Inside a servo motor's encoder, a glass code disc, 31 mm across, spins at up to 5000 rpm between 2.3 and 3.3 mm above the encoder's base, our datum. The part wanted shields it from dust, carries a circuit board whose underside lies at 9.0 mm, and holds a light emitter that hangs from that board, shining down on the disc 12.4 mm from the axis at 0°. The emitter is 3 mm across, with a 3.8 mm rim 1 mm thick, and its tip is at 3.84 mm. Three M2 screws clamp board and part to the base at radius 21 mm, at 30°, 150° and 270°. A detector board, 14 mm wide and 0.8 mm thick, lies on the base along 0° from 7 to 23 mm out. Room ends at 50 mm diameter. Temperatures reach 95 °C, and 30,000 a year are needed.

One moulding does all three jobs, so emitter and board are placed by the same piece. Glass-filled PBT holds its size at 95 °C.

The ring is 9 mm high with a 1.5 mm wall and a 32 mm bore, which gives the disc 0.5 mm all round. Three columns, 5.2 mm across, stand outside it on short webs. The screws pass through them, so the board is clamped on solid posts and the thin ring carries little screw load.

An arm, 6 mm wide, reaches inwards over the disc's track. It is 4.5 mm deep from the top, so it ends 1.2 mm above the glass. The emitter drops into its tapered hole, and the rim sits in a 1 mm recess, flush under the board.

At the foot, a notch 14.4 mm wide and 1 mm high lets the detector board pass beneath the wall with 0.2 mm to spare on each side and above. Ring, columns, webs and arm have 0.6° of draft from the board's face.

CAD program (OpenSCAD, mm):

```openscad
// Dust ring. Shields the disc, holds the emitter over it and carries the main board.

$fn = 96;

BASE_SCREW_R = 21;
DETECTOR_W = 14;
DETECTOR_T = 0.8;
TRACK_R = 12.4;
RING_BORE = 32;
RING_WALL = 1.5;
RING_H = 9;
COLUMN_ANGLES = [30, 150, 270];
COLUMN_D = 5.2;
EMITTER_D = 3;
EMITTER_RIM_D = 3.8;
ARM_H = 4.5;
MOULD_DRAFT = 0.6;
eps = 0.01;

function slope(length, angle) = length * tan(angle);

bore = RING_BORE / 2;
lean = slope(RING_H, MOULD_DRAFT);

// A rounded bar from x = start to x = end, hanging from the top of the ring and narrowing downwards.
module drafted_oblong(start, end, width, height, corner = 1) {
    hull()
        for (x = [start + corner, end - corner], y = [-1, 1] * (width / 2 - corner))
            translate([x, y, RING_H - height])
                cylinder(h = height, r1 = corner - slope(height, MOULD_DRAFT), r2 = corner);
}

module at_columns() {
    for (angle = COLUMN_ANGLES)
        rotate([0, 0, angle])
            children();
}

difference() {
    union() {
        rotate_extrude()
            polygon([
                [bore + lean, 0],
                [bore + RING_WALL - lean, 0],
                [bore + RING_WALL, RING_H],
                [bore, RING_H]
            ]);
        at_columns() {
            drafted_oblong(bore + 0.6, BASE_SCREW_R - 1.3, 1.4, RING_H, corner = 0.3);
            translate([BASE_SCREW_R, 0, 0])
                cylinder(h = RING_H, r1 = COLUMN_D / 2 - lean, r2 = COLUMN_D / 2);
        }
        drafted_oblong(TRACK_R - 3, bore + 1, 6, ARM_H);
    }

    // Column screw holes
    at_columns()
        translate([BASE_SCREW_R, 0, -eps])
            cylinder(h = RING_H + 2 * eps, r1 = 1.1 + lean, r2 = 1.1);

    // Emitter hole and the seat of its rim
    translate([TRACK_R, 0, RING_H - ARM_H - eps])
        cylinder(h = ARM_H + 2 * eps, r1 = EMITTER_D / 2 + 0.05, r2 = EMITTER_D / 2 + 0.1);
    translate([TRACK_R, 0, RING_H - 1])
        cylinder(h = 2, r = EMITTER_RIM_D / 2 + 0.1);

    // Detector slot
    translate([bore - 4, -(DETECTOR_W + 0.4) / 2, -eps])
        cube([8, DETECTOR_W + 0.4, DETECTOR_T + 0.2 + eps]);
}
```
